- Piston and rod in one, closing a small air gripper's two jaws.
- Datum: the line through the jaws' pivots; z up, along the rod.
- Cylinder: 16 mm bore from z = 66 upward. The lower air port, 5 mm wide, is at z = 70. Rod bore: 8 mm, from z = 30 to 66.
- A 3 mm cross pin works both jaws. It stands at z = 12.1 when open and 22 when closed.
- The jaws' levers pass on both sides of the rod's end, 3.4 mm apart.
- A switch outside the aluminium body senses a magnet, 8 mm in diameter and 5 mm long, at the piston's top.
- Air at 6 bar on either side; seals with 1.5 mm cord.
- Greased; 300 a year.

Air under the piston closes the jaws with 0.6 x π (16² - 8²) / 4 = 90 N. That is little, so function sets the sizes.

The rod guides and the piston floats. The rod is 7.94 mm in its 36 mm long bore, and the head 15.8 mm in 16, so the two bores need not be perfectly in line. Each has one O-ring groove.

A 12 mm neck, 8 mm long, rests on the cylinder's floor when the jaws are open. It keeps the head at z = 74, above the lower port, so air always gets under it.

The rod's end is milled to a 3 mm tongue, 0.2 mm clear of each lever, with the cross pin pressed through. At its hole the stress is under 10 MPa.

Stainless 303 turns well, does not rust in the moist air, and does not draw off the magnet's field. The magnet's pocket is drilled in the top.

CAD program (FreeCAD, mm):

```python
"""Gripper piston."""

import math
import FreeCAD as App
import Part
from FreeCAD import Vector

Y = Vector(0, 1, 0)
Z = Vector(0, 0, 1)
JAW_SWING = 20
LEAD_IN = 0.5
DOWEL_PRESS = 0.02
MAGNET_SEAT = 8.1
MAGNET_H = 5
PIVOT_X = 11
TONGUE_T = 3
TONGUE_TOP = 24
CAM_ANGLE = 35
CLOSED_PIN_Z = 22
CAM_OFFSET = CLOSED_PIN_Z * math.sin(math.radians(CAM_ANGLE)) - PIVOT_X * math.cos(math.radians(CAM_ANGLE))  # from the pivot to the slot's line
PIN_Z = (CAM_OFFSET + PIVOT_X * math.cos(math.radians(CAM_ANGLE + JAW_SWING))) / math.sin(math.radians(CAM_ANGLE + JAW_SWING))
GRIPPER_BORE, GRIPPER_FLOOR, ROD_D, ROD_SEAL_Z = 16, 66, 8, 45
GRIPPER_CROWN, PISTON_FLOAT = GRIPPER_FLOOR + 18, 0.1  # the rod guides; the piston floats in its bore


def cuboid(x0, x1, y0, y1, z0, z1):
    return Part.makeBox(abs(x1 - x0), abs(y1 - y0), abs(z1 - z0), Vector(min(x0, x1), min(y0, y1), min(z0, z1)))


def spun(profile):
    """A solid of revolution about z, from its corners (radius, z)."""
    points = [Vector(r, 0, z) for r, z in profile]
    return Part.Face(Part.makePolygon(points + points[:1])).revolve(Vector(0, 0, 0), Z, 360)


def drill(place, way, d, depth):
    """A round hole at a place; way points out of the face."""
    return Part.makeCylinder(d / 2, depth, place, way * -1)


def seal_groove(radius, bore, z, cord):
    """Corners, from below, of the groove of an O-ring that the bore squeezes by a fifth."""
    floor, half = bore / 2 - 0.8 * cord, (1.35 if cord == 2 else 1)
    return [(radius, z - half), (floor, z - half), (floor, z + half), (radius, z + half)]


def gripper_piston_outline():
    r, rod, tip, top = GRIPPER_BORE / 2 - PISTON_FLOAT, ROD_D / 2 - 0.03, round(PIN_Z - 5), GRIPPER_CROWN
    return [(rod - LEAD_IN, tip), (rod, tip + LEAD_IN), *seal_groove(rod, ROD_D, ROD_SEAL_Z, 1.5), (rod, GRIPPER_FLOOR), (6, GRIPPER_FLOOR), (6, top - 10), (r - LEAD_IN, top - 10), (r, top - 10 + LEAD_IN),
            *seal_groove(r, GRIPPER_BORE, top - 5, 1.5), (r, top - LEAD_IN), (r - LEAD_IN, top)]


outline, top = gripper_piston_outline(), GRIPPER_CROWN
piston = spun([(0, outline[0][1]), *outline, (0, top)])
for side in (-1, 1):
    piston = piston.cut(cuboid(-ROD_D, ROD_D, side * TONGUE_T / 2, side * ROD_D, 0, TONGUE_TOP))
piston = piston.cut(drill(Vector(0, ROD_D, PIN_Z), Y, 3 - DOWEL_PRESS, 2 * ROD_D))
piston = piston.cut(drill(Vector(0, 0, top), Z, MAGNET_SEAT, MAGNET_H))  # for the magnet that tells an empty grip

result = piston
Part.show(result)
```
